Strain gauges on a spindle's torque tube need a cover against knocks, and it must not carry any torque past them. Taking the output axis and the rear face of the mounting flange as datum, the gauges' soft coat is 20 mm across, with flats 18.2 mm apart above and below. The second flange begins 38 mm behind the first and twists against it; two screw heads, 7 mm across and 4 mm high, stand forward from it, 18 mm to the side of the axis and 14 mm above and below. The cover is held by a tongue on that side, 18.6 mm high, which is fixed to the mounting flange and has M2.5 threads above and below, 13 mm from the axis and 7.5 and 23.5 mm behind the face; the tongue's shoulder lies 18 mm from the axis. Nothing may reach 15 mm past the axis on the other side. We need 400 a year.

A strip of 0.8 mm DC01 is enough against knocks. It is laser-cut, its two ears are bent on the brake, and then the middle is closed round a bar in a forming tool, as rolls can't reach to within 1 mm of the ears' bends. Its outside radius is 12 mm, which leaves 1.2 mm to the round coat.

The ears stand 18.6 mm apart inside. They fit the tongue and slide over the coat's flats with 0.2 mm a side, so the guard goes on from the side after the gauges are coated.

It is 36 mm long in the 38 mm gap, 1 mm clear of each flange. The rear corner of each ear is notched 2.5 × 4 mm, which keeps it 1 mm or more from the screw heads. Touching them would let torque pass by the gauges. Four 2.9 mm holes take the M2.5 screws.

CAD program (build123d, mm):

```python
"""Guard.

Built along Z, which runs to the rear, about the output axis; its ears point to -X, and -Y is up.
Z = 0 is the guard's front end, 1 mm behind the rear face of the mounting flange. Stations (..._AT) count from
that flange's front face, and GUARD_SCREW_X from the tongue's shoulder toward the axis.
"""

import math
from collections import namedtuple
from build123d import *

Tapped = namedtuple("Tapped", "spots size depth through", defaults=[False])


def polar(radius, angle):
    return radius * math.cos(math.radians(angle)), radius * math.sin(math.radians(angle))


CLEARANCE = {2: 2.4, 2.5: 2.9, 3: 3.4, 4: 4.5}
DRILL_POINT = 140
OFFSET = 18
FLANGE_T = 8
GUARD_R, GUARD_T, GUARD_AT, GUARD_L = 12, 0.8, 9, 36  # 1 clear of both flanges, so that no torque passes by the gauges; the coat seals them
GUARD_BEND, GUARD_FLAT, GUARD_EAR = 1.5, 1, 17.7
GUARD_NOTCH = (2.5, 4)  # in each ear's rear corner, under the head of a flange screw, which twists with the second flange and must not touch
GUARD_SCREW_X, GUARD_SCREWS_AT = 5, (15.5, 31.5)
TONGUE_HALF = 9.3
GUARD_TAPS = Tapped([(GUARD_SCREW_X, at - FLANGE_T) for at in GUARD_SCREWS_AT], 2.5, 5)


def side(angle, distance):
    """A face whose normal lies at that angle about Z; its second coordinate is z."""
    return Plane((*polar(distance, angle), 0), x_dir=(*polar(1, angle + 90), 0), z_dir=(*polar(1, angle), 0))


def point_length(d):
    return d / 2 / math.tan(math.radians(DRILL_POINT / 2))


def sink(plane, spots, outline):
    """Cuts a round hole of the half outline (radius, depth) at each spot of a face."""
    with BuildPart(mode=Mode.PRIVATE) as cutter:
        with BuildSketch(Plane.XZ):
            Polygon((0, 0), *((r, -depth) for r, depth in outline), *([(0, -outline[-1][1])] if outline[-1][0] else []), align=None)
        revolve(axis=Axis.Z)
    with Locations(*(plane.location * Pos(*spot) for spot in spots)):
        add(cutter.part, mode=Mode.SUBTRACT)


def drill(plane, spots, d, depth):
    sink(plane, spots, [(d / 2, 0), (d / 2, depth), (0, depth + point_length(d))])


def guard_turn():
    """The angle by which the guard's ears are bent back from its round part."""
    radii = GUARD_R + GUARD_BEND
    return math.degrees(math.acos((TONGUE_HALF + GUARD_T + GUARD_BEND) / math.hypot(radii, GUARD_FLAT)) - math.atan2(GUARD_FLAT, radii))


def guard_root():
    """How far from the output axis the flat of an ear begins."""
    turn = math.radians(guard_turn())
    return (GUARD_R + GUARD_BEND) * math.sin(turn) + GUARD_FLAT * math.cos(turn)


turn = guard_turn()
with BuildPart() as guard:
    with BuildSketch():
        with BuildLine():
            for skin in (0, GUARD_T):
                radius, ear = GUARD_R - GUARD_T + skin, TONGUE_HALF + skin
                wrap = CenterArc((0, 0), radius, 0, 90 + turn)
                land = PolarLine(wrap @ 1, GUARD_FLAT, 180 + turn)
                TangentArc(land @ 1, (-guard_root(), ear), tangent=land % 1)
                Line((-guard_root(), ear), (-GUARD_EAR, ear))
            Line((-GUARD_EAR, TONGUE_HALF), (-GUARD_EAR, TONGUE_HALF + GUARD_T))
            mirror(about=Plane.XZ)
        make_face()
    extrude(amount=GUARD_L, dir=(0, 0, 1))
    with Locations((-GUARD_EAR, 0, GUARD_L)):
        Box(GUARD_NOTCH[0], 2 * GUARD_R, GUARD_NOTCH[1], align=(Align.MIN, Align.CENTER, Align.MAX), mode=Mode.SUBTRACT)
    drill(side(-90, GUARD_R), [(GUARD_SCREW_X - OFFSET, at - GUARD_AT) for at in GUARD_SCREWS_AT], CLEARANCE[GUARD_TAPS.size], 2 * GUARD_R)

result = guard.part
```
